Inside a small acrylic control box a display board has to stand upright behind a window. Design the piece that carries one edge of it; the same piece serves at top and bottom.

Datum: the middle of the board's rear face. The board is 64 mm wide, 99 mm high and 1.6 mm thick, with four 3.2 mm holes at 27 mm to each side and 45.5 mm up and down. It is fixed from the front with M3 x 8 screws, and comes out again for repair. The box's side walls have their inner faces 33 mm to the left and right. Its floor and lid lie 50.5 mm below and above. Cable plugs sit on the board's back, in the middle of its width, 34 mm below and 37.5 mm above the datum.

It carries only the board and the push of plugging in. 600 a year.

A plain bar from wall to wall does this job: 66 mm long, cemented to the box's sides at both ends. Acrylic bonds to the acrylic walls with the same cement as the rest of the box, and a laser cuts the bar from 10 mm sheet.

The section is 10 x 10 mm. With its holes on the centre line, the bar just fills the 5 mm between the board's holes and the floor or lid. Toward the middle it ends 40.5 mm from the datum, 3 mm beyond the centre of the upper plug and 6.5 mm beyond that of the lower. The upper plug and its socket, centred there, must therefore be less than 6 mm high.

Two M3 threads, 54 mm apart, go right through. An M3 x 8 screw passes the 1.6 mm board and has 6.4 mm of thread in the acrylic, enough for a light board that is seldom removed. The bar is symmetrical, so it may be turned upside down or end for end. But its section is square, and it also fits a quarter turn out, with the threads upright: see that they point at the window before it is cemented.

The model, in FreeCAD:

```python
"""Board rail. The origin is the middle of its face against the board, 45.5 mm above or below the middle of the board's
rear face; x runs along the bar, y up, and z away from the board."""

import FreeCAD as App
import Part
from FreeCAD import Vector

PANEL = 5
PLATE = 10
BOX_W = 76
BOX_IN = BOX_W / 2 - PANEL
DISPLAY_HOLES = (54, 91)
SIDES = (-1, 1)

rail = Part.makeBox(2 * BOX_IN, PLATE, PLATE, Vector(-BOX_IN, -PLATE / 2, 0))
holes = [Part.makeCylinder(3 / 2, PLATE, Vector(s * DISPLAY_HOLES[0] / 2, 0, 0)) for s in SIDES]
rail = rail.cut(holes)

result = rail
Part.show(result)
```
